We need the plinth of a countertop toaster, 15,000 a year. Datum: machine centre, z = 0 at the underside of the floor plate (332 x 332 x 0.8).

- A steel deck, 322 x 322 x 1.5 with a 6.4 mm centre hole, sits in it, top at z = 17.3, flush under a 330 x 330 shell.
- Ten M4 screws clamp base and deck to the shell: (±156, 0 and ±130), (±72, −156), (±30, 156).
- Screw heads at (156, 65) and (−156, −65), and spacers at (0, −93) and (0, 63), all 8 mm across, must reach the deck itself.
- Feet at (±144, ±156) come with 3.5 mm tapping screws. The worst carries 95 N.
- Tray fronts 79 x 7 enter at x = ±95; trays and rails fill z up to 7.
- Crumbs and air pass the deck between x = 14 and 138 on both sides.
- These also hang below the deck and need room: 8 mm heads at (±122, −93), (±97.5, 63), (±54, 85), (±114, 85), (±35.5, −107) and (±97.5, −107), an M4 nut at (±40.5, −134), an M3 nut at (−17, 116), and 4.8 mm clips at x = ±142.5, y = −135, −102, −15, 62 and 93. So do steel tabs, 12 mm wide, at (±24, 92.5) and (±131.3, −60 and 30), and two crumb chutes, which reach down to z = 7 at x = ±50 to ±60, y = −84 to 54.

Mains parts stand above, so it must not feed a flame. It is wiped with damp cloths.

An insulating, flame-retardant frame with this many seats suits one injection moulding in PBT-GF30 V0. Walls are 2.6 mm. The sides flare 5 mm outward to the bottom, which gives draft and room for the floor plate.

The deck drops into a 1.5 mm recess behind a 3.5 mm rim, over a 6 mm centre peg. A ledge, a 24 mm spine and two 12 mm cross bars carry it and leave six large windows for crumbs and air. Ribs of 1.8 x 5 mm stiffen the bars and end at z = 8.2, just above the tray rails.

Four posts take the foot screws in 2.9 mm pilots. At their thin ends 95 N over about 41 mm² is 2.3 MPa. The clamping screws get 5 mm holes. Holes of 9.5 mm let the heads and spacers through to the steel. Two mouths, 80 mm wide, admit the trays. The frame may warp before its ten screws draw it flat.

CAD program (CadQuery, mm):

```python
"""Base. z = 0 is the tabletop under the feet, 15 mm below the brief's datum."""

from math import atan, degrees, radians, tan
import cadquery as cq

SIDES = (-1, 1)
WIDTH = 330
DEPTH = 330
SLOT_L = 140
SLOT_Y = -15
FOOT_H = 15
FOOT_X = 144
FOOT_Y = 156
FLARE = 5
BASE_WALL, BASE_RIM, LEDGE, SPINE, POST_D, POST_PILOT, PEG_D = 2.6, 3.5, 19, 24, 8.5, 2.9, 6
BAR_YS, BAR_W, RIB_T, RIB_H = (-119, 74), 12, 1.8, 5
DECK_T = 1.5
PLATE_T = 0.8
SPACER_D = 8
SPACER_L = 15
PLATE_TOP = FOOT_H + PLATE_T
DECK_Z = PLATE_TOP + SPACER_L
BASE_TOP = DECK_Z + DECK_T
TRAY_X, PULL_W, PULL_H, PULL_R = 95, 79, 7, 3.5
CAGE_L = SLOT_L - 2
CAGE_FRONT, CAGE_REAR = SLOT_Y - CAGE_L / 2, SLOT_Y + CAGE_L / 2
M4_CLEAR = 5
CAGE_YS = (CAGE_FRONT - 9, CAGE_REAR + 9)
CASE_X, CASE_YS, BOND_Y = WIDTH / 2 - 9, (-130, 0, 130), 65
SIDE_SCREWS = [(s * CASE_X, y) for s in SIDES for y in CASE_YS]
COVER_SCREWS = [(s * x, k * (DEPTH / 2 - 9)) for s in SIDES for x, k in ((72, -1), (30, 1))]
CASE_SCREWS = SIDE_SCREWS + COVER_SCREWS
BOND_SCREWS = [(s * CASE_X, s * BOND_Y) for s in SIDES]  # they draw shell and deck together, steel on steel, for the earth
SPINE_SCREWS = [(0, y) for y in CAGE_YS]
FEET = [(a * FOOT_X, b * FOOT_Y) for a in SIDES for b in SIDES]


def plinth(inset, top):
    """The flared body of the base, or with an inset the room under it."""
    return (
        cq.Workplane("XY", origin=(0, 0, FOOT_H))
        .rect(WIDTH + 2 * (FLARE - inset), DEPTH + 2 * (FLARE - inset))
        .extrude(top - FOOT_H, taper=degrees(atan(FLARE / (BASE_TOP - FOOT_H))))
        .edges("not #Z")
        .fillet(1.5)
    )


def cones(points, bottom_r, top_r, height):
    """Upright cones that stand at the level of the plate's top."""
    cone = cq.Solid.makeCone(bottom_r, top_r, height)
    return (
        cq.Workplane("XY", origin=(0, 0, PLATE_TOP))
        .pushPoints(points)
        .eachpoint(lambda loc: cone.moved(loc), True)
    )


base = plinth(0, BASE_TOP).cut(plinth(BASE_WALL, DECK_Z - BASE_WALL))

# seat for the deck, round a locating peg
deck_plane = cq.Workplane("XY", origin=(0, 0, DECK_Z))
peg = deck_plane.circle(PEG_D / 2).extrude(DECK_T)
seat = (
    deck_plane.rect(WIDTH - 2 * BASE_RIM, DEPTH - 2 * BASE_RIM)
    .extrude(DECK_T)
    .edges("|Z")
    .fillet(3)
    .cut(peg)
)
base = base.cut(seat)

# a spine and two bars carry the deck
spine = deck_plane.rect(SPINE, DEPTH).extrude(-BASE_WALL)
bars = deck_plane.pushPoints([(0, y) for y in BAR_YS]).rect(WIDTH, BAR_W).extrude(-BASE_WALL)
windows = (
    deck_plane.rect(WIDTH - 2 * LEDGE, DEPTH - 2 * LEDGE)
    .extrude(-BASE_WALL)
    .cut(spine)
    .cut(bars)
    .edges("|Z")
    .fillet(6)
)
base = base.cut(windows)

# ribs stiffen the bars
rib_tip = RIB_T / 2 - RIB_H / tan(radians(88.5))
for y in BAR_YS:
    rib = (
        cq.Workplane("YZ", origin=(0, y, DECK_Z - BASE_WALL))
        .polyline([(-RIB_T / 2, 0), (-rib_tip, -RIB_H), (rib_tip, -RIB_H), (RIB_T / 2, 0)])
        .close()
        .extrude(WIDTH / 2, both=True)
    )
    base = base.union(rib)

base = base.union(cones(FEET, POST_D / 2 - 0.3, POST_D / 2, DECK_Z - BASE_WALL - PLATE_TOP))
for points, d in ((FEET, POST_PILOT), (CASE_SCREWS, M4_CLEAR), (SPINE_SCREWS + BOND_SCREWS, SPACER_D + 1.5)):
    base = base.cut(cones(points, d / 2 + 0.15, d / 2, DECK_Z - PLATE_TOP))

# for the trays
mouth_w, mouth_h = PULL_W + 1, PULL_H + 0.4
mouth_top = mouth_w / 2 - mouth_h / tan(radians(87))
mouth = (
    cq.Workplane("XZ", origin=(TRAY_X, -DEPTH / 2, FOOT_H))
    .polyline([(-mouth_w / 2, 0), (mouth_w / 2, 0), (mouth_top, mouth_h), (-mouth_top, mouth_h)])
    .close()
    .extrude(FLARE + 1, both=True)
    .edges("|Y and >Z")
    .fillet(PULL_R + 0.3)
)
base = base.cut(mouth).cut(mouth.mirror("YZ"))

result = base
```
